White LEDs light the pipe around a sewer camera's lens through four small curved windows. 800 windows a year.
- Pocket in the steel face: a curved slot 7 mm wide with round ends, its centre line on 22.5 mm radius and spanning 46°.
- The pocket's floor is a ledge 1 mm wide all round a 5 mm opening. The shallowest pocket is 2.4 mm deep; a wiper passes over the face, so nothing may stand out.
- The window is bonded in from the front and must seal.
- Water outside at 1 bar, with grit and cleaning water. The camera is filled with nitrogen, which out of the water pushes outward with up to 1 bar.
- It passes white light clearly. The three LEDs behind each window take about half a watt.

The opening is only 5 mm wide, so strength hardly matters: at 1 bar a 2 mm window sees 0.75 × 0.1 × (5/2)² = 0.5 MPa. That lets me use clear cast acrylic in place of glass, which would need grinding to this curved shape. Half a watt behind it is no trouble for the plastic.

I cut it from 2 mm sheet by laser. The beam follows the curve without tooling and leaves a clear edge. It also leaves stress in that edge, which adhesive or cleaner can craze, so the windows are annealed for two hours at 80 °C before they are bonded.

The outline is 6.7 mm wide, 0.15 mm smaller than the pocket all round. The adhesive fills that gap, and the window still rests on about 0.85 mm of ledge. Water pressure pushes it onto the ledge. Out of the water the nitrogen pushes it outward, and only the adhesive holds it: 1 bar on the whole window, 156 mm², is 16 N. The rim alone, 57 × 2 = 114 mm², carries that at 0.14 MPa in shear; an adhesive made for acrylic and steel holds several MPa. At 2 mm thick it stays at least 0.4 mm below the face, where the wiper doesn't catch it. Cast sheet sold as 2 mm can be up to 0.6 mm thicker and would then stand out, so the sheet is measured and none over 2.2 mm is used. Acrylic scratches sooner than glass; a worn window is replaced.

The model, in CadQuery:

```python
"""Lamp window."""

import math
import cadquery as cq

LAMP_R = 22.5
LAMP_W = 7
LAMP_SPAN = 23
LAMP_T = 2


def polar(radius, degrees):
    return radius * math.cos(math.radians(degrees)), radius * math.sin(math.radians(degrees))


def lamp_slot(width):
    """A curved slot on the lamp circle."""
    r = width / 2
    x, y = polar(LAMP_R, LAMP_SPAN)
    dx, dy = polar(r, LAMP_SPAN + 90)
    return (
        cq.Workplane("XY")
        .moveTo(*polar(LAMP_R + r, -LAMP_SPAN))
        .threePointArc((LAMP_R + r, 0), polar(LAMP_R + r, LAMP_SPAN))
        .threePointArc((x + dx, y + dy), polar(LAMP_R - r, LAMP_SPAN))
        .threePointArc((LAMP_R - r, 0), polar(LAMP_R - r, -LAMP_SPAN))
        .threePointArc((x + dx, -y - dy), polar(LAMP_R + r, -LAMP_SPAN))
        .close()
    )


window = lamp_slot(LAMP_W - 0.3).extrude(LAMP_T)

result = window
```
